A 1.1 kg safety scanner hangs head down between two brackets in the nose of an indoor robot. Measure outward from the scanner's side face and up from the top of the plate it is fixed to; the face itself starts 2 mm above the plate. The side face has two M5 threads, 48 mm up and 25 mm either side of the middle. The plate has two M5 nuts, 23 mm out from that face and in line with those threads. There are 92 mm of free space outward before the next wall. The scanner has to come out forwards with its brackets on, and its screws are reached from above and from the side. We need 300 brackets a year.

Two faces at right angles, each with two screws, call for a plain angle. I cut it from 3 mm S235, bend it once with a 3 mm inside radius, and powder coat it.

The upright is 62 mm high, which leaves 14 mm above the screws. The foot reaches 33 mm out, 10 mm past its own screws, and uses a third of the free space. Both legs are 74 mm wide, so each hole has 12 mm to the side edge.

All four holes are 5.5 mm for M5, so the scanner can be squared up by a few tenths before the screws are tightened. At 11 N of weight, stiffness matters more than strength: the wide bend keeps the scanner from nodding. The bracket is symmetrical about its middle, so the same piece fits left and right.

CAD program (FreeCAD, mm):

```python
"""Scanner bracket. The scanner hangs between two of these, head down; x points away from it."""

import math

import FreeCAD as App
import Part
from FreeCAD import Vector

SIDES = (1, -1)
CLEAR = {3: 3.4, 4: 4.5, 5: 5.5, 6: 6.6, 8: 9, 12: 13.5}  # clearance holes
RIB = 3
SCANNER_HALF = 55
SCANNER_FOOT_X = 78
SCANNER_SCREW = 25
SCANNER_SIDE_Z = 48

height = 62
foot_x = SCANNER_FOOT_X - SCANNER_HALF
length = foot_x + 10
half_width = SCANNER_SCREW + 12

# The section of bent sheet; the bend's inside radius is RIB
bend = 2 * RIB
outer_mid = bend - bend * math.sqrt(0.5)
inner_mid = bend - RIB * math.sqrt(0.5)


def point(x, z):
    """A point of the section, on the bracket's -y side."""
    return Vector(x, -half_width, z)


section = Part.Wire([
    Part.LineSegment(point(0, height), point(0, bend)).toShape(),
    Part.Arc(point(0, bend), point(outer_mid, outer_mid), point(bend, 0)).toShape(),
    Part.LineSegment(point(bend, 0), point(length, 0)).toShape(),
    Part.LineSegment(point(length, 0), point(length, RIB)).toShape(),
    Part.LineSegment(point(length, RIB), point(bend, RIB)).toShape(),
    Part.Arc(point(bend, RIB), point(inner_mid, inner_mid), point(RIB, bend)).toShape(),
    Part.LineSegment(point(RIB, bend), point(RIB, height)).toShape(),
    Part.LineSegment(point(RIB, height), point(0, height)).toShape(),
])
bracket = Part.Face(section).extrude(Vector(0, 2 * half_width, 0))

# Screw holes through the foot and the flank
holes = []
for s in SIDES:
    y = s * SCANNER_SCREW
    holes.append(Part.makeCylinder(CLEAR[5] / 2, RIB + 2, Vector(foot_x, y, -1)))
    holes.append(Part.makeCylinder(CLEAR[5] / 2, RIB + 2, Vector(-1, y, SCANNER_SIDE_Z), Vector(1, 0, 0)))

result = bracket.cut(holes)
Part.show(result)
```
